The whole front of an anaerobic chamber comes off to let instruments in, and goes back on by hand with twenty knobs. We need its seal, 100 a year.

It lies between a flat flange and a clear, flat pane. The flange's opening is 750 x 402 mm with 6 mm corner radii. Round it stand metal inserts, 12 mm in diameter, in rows 393 mm to either side of the opening's centre and 220 mm above and below it. The pane lands on their ends, which holds the two faces 2 mm apart however hard a knob is turned.

The seal must hold gas at 37 °C, moist and at up to 1.3 kPa, and must recover each time the front is taken off. Its push on the pane is carried by the knobs, so keep it low. It meets water, detergent and dilute peroxide.

With the gap fixed at 2 mm, the seal's thickness decides its squeeze. Silicone sponge 3 mm thick is pressed by a third. The extra-soft grade pushes back with 20 kPa at most at that squeeze, so the load on the pane stays at 2,340 x 8 x 0.02 = 374 N, or 19 N a knob. A stiffer sponge would load every knob more for the same gap.

The ring is 8 mm wide, 768 x 420 mm outside and 752 x 404 mm inside. That puts its inner edge 1 mm back from the flange's opening, out of the way of instruments, and its outer edge at least 3 mm from the inserts, so none of it gets trapped under the pane's stops.

It is laser-cut from sheet in one piece. A ring made of strips would have joints at the corners, and each would be a possible leak.

The part in build123d (millimetres):

```python
"""Front gasket."""

from build123d import *

SIDES = -1, 1
SPONGE = 3
FRONT_SEAL_W = 8
MOUTH = (750, 402)
FRAME_R = 12
KNOB_U, KNOB_V, KNOB_PITCH = 393, 220, 108
KNOBS = ([(i * KNOB_U / 3, s * KNOB_V) for i in range(-2, 3) for s in SIDES]
         + [(s * KNOB_U, i * KNOB_PITCH) for i in range(-2, 3) for s in SIDES])
KNOB_HOLE = 6


def holes(places, d, depth=None):
    with Locations(*places):
        Hole(d / 2, depth)


def opening(place, size, r):
    with Locations(place):
        RectangleRounded(*size, r, mode=Mode.SUBTRACT)


def round_mouth(margin):
    return [size + 2 * margin for size in MOUTH]


outside = round_mouth(1 + FRONT_SEAL_W)
inside = round_mouth(1)
t = SPONGE
drilled = False

with BuildPart() as frame:
    with BuildSketch():
        RectangleRounded(*outside, FRAME_R)
        opening((0, 0), inside, 6)
    extrude(amount=t)
    if drilled:
        holes(KNOBS, KNOB_HOLE)

result = frame.part
```
